Mounted on a toy car's motor, this small gear drives a 50-tooth acetal gear of module 0.5 and 20° pressure angle. That gear has a 26 mm tip and 23.1 mm root diameter, and the centres are set by hand at about 15.6 mm. Take the motor's front face as datum: its plain 2 mm shaft ends at 10.5 mm, a bearing boss reaches 1.2 mm, and the large gear's 1.5 mm wide teeth start at 7.8 mm but wander 1 mm either way. The motor runs at up to 2,760 rpm and stalls at 1.26 mN·m. The drive should reduce speed about fourfold, run dry and stay tight in damp air. Annual quantity is 50,000.

Twelve teeth give a reduction of 4.17. At 20° so few teeth would be undercut, so the profile is shifted outward by 0.4 module; about 0.3 is the minimum. The tip diameter becomes 7.4 mm and the root 4.7 mm, which leaves 1.4 mm of wall round the bore.

The large gear's teeth can lie anywhere from 6.8 to 10.3 mm. A 5 mm pinion placed from 5.8 to 10.8 mm covers them all and stays clear of the bearing boss.

I choose PA6, a quiet partner for acetal without grease. It swells in damp air, which can loosen a bore, so the bore is 1.92 ±0.032 mm. That is at least 0.048 mm tight on the 2 mm shaft, with no flat or screw. A 0.3 mm chamfer at the motor end guides the shaft in.

Teeth and bore are moulded together in one plate, so they run true.

The part in FreeCAD (millimetres):

```python
"""Pinion. z = 0 is its motor end, 5.8 mm from the motor's front face; +z points away from the motor."""

from math import acos, asin, cos, degrees, pi, radians, sin, tan
import FreeCAD as App
import Part
from FreeCAD import Vector

LEAD_IN = 0.3  # chamfer at the bore's motor end
PINION_BORE = 1.92  # 0.08 under the shaft, since nylon swells in damp air
MODULE, PRESSURE_ANGLE = 0.5, 20
PINION_TEETH = 12
PINION_SHIFT = 0.4
PINION_DEDENDUM = 1.7
PINION_THINNING = 0.04
TOOTH_ROOT_R = 0.15
PINION_L = 5


def polar(radius, angle):
    return Vector(radius * cos(radians(angle)), radius * sin(radians(angle)), 0)


def spur_outline(teeth, dedendum, thinning, shift=0):
    """Involute teeth, the first one on +x; each flank is an arc through three points of the involute."""
    alpha, pitch_r = radians(PRESSURE_ANGLE), MODULE * teeth / 2
    base, tip, root = pitch_r * cos(alpha), pitch_r + MODULE * (1 + shift), pitch_r - MODULE * (dedendum - shift)
    thick = MODULE * (pi / 2 + 2 * shift * tan(alpha)) - thinning
    radii = (base, (2 * base + tip) / 3, tip)
    halves = [degrees(thick / (2 * pitch_r) + tan(alpha) - alpha - tan(acos(base / r)) + acos(base / r)) for r in radii]
    # the root fillets' centres lie on this radius, turned this far from the tooth's side
    fillet_r = root + TOOTH_ROOT_R
    turn = degrees(asin(TOOTH_ROOT_R / fillet_r))
    edges = []
    for k in range(teeth):
        a = k * 360 / teeth
        sides = []
        for side in (-1, 1):
            foot = a + side * halves[0]
            fillet_end = polar(fillet_r * cos(radians(turn)), foot)
            fillet_mid = polar(fillet_r, foot + side * turn) + polar(TOOTH_ROOT_R, foot + side * (225 + turn / 2))
            sides.append([
                Part.Arc(polar(root, foot + side * turn), fillet_mid, fillet_end).toShape(),
                Part.LineSegment(fillet_end, polar(base, foot)).toShape(),
                Part.Arc(*[polar(r, a + side * half) for r, half in zip(radii, halves)]).toShape(),
            ])
        tip_arc = Part.Arc(polar(tip, a - halves[2]), polar(tip, a), polar(tip, a + halves[2])).toShape()
        root_start, root_end = a + halves[0] + turn, a + 360 / teeth - halves[0] - turn
        root_arc = Part.Arc(polar(root, root_start), polar(root, a + 180 / teeth), polar(root, root_end)).toShape()
        # up one side of the tooth, over its tip, down the other side and on to the next tooth
        edges += sides[0] + [tip_arc] + sides[1][::-1] + [root_arc]
    return Part.Face(Part.Wire(edges))


def make_pinion():
    outline = spur_outline(PINION_TEETH, PINION_DEDENDUM, PINION_THINNING, PINION_SHIFT)
    pinion = outline.extrude(Vector(0, 0, PINION_L))
    pinion = pinion.cut(Part.makeCylinder(PINION_BORE / 2, PINION_L + 2, Vector(0, 0, -1)))
    return pinion.cut(Part.makeCone(PINION_BORE / 2 + LEAD_IN, PINION_BORE / 2, LEAD_IN))


result = make_pinion()
Part.show(result)
```
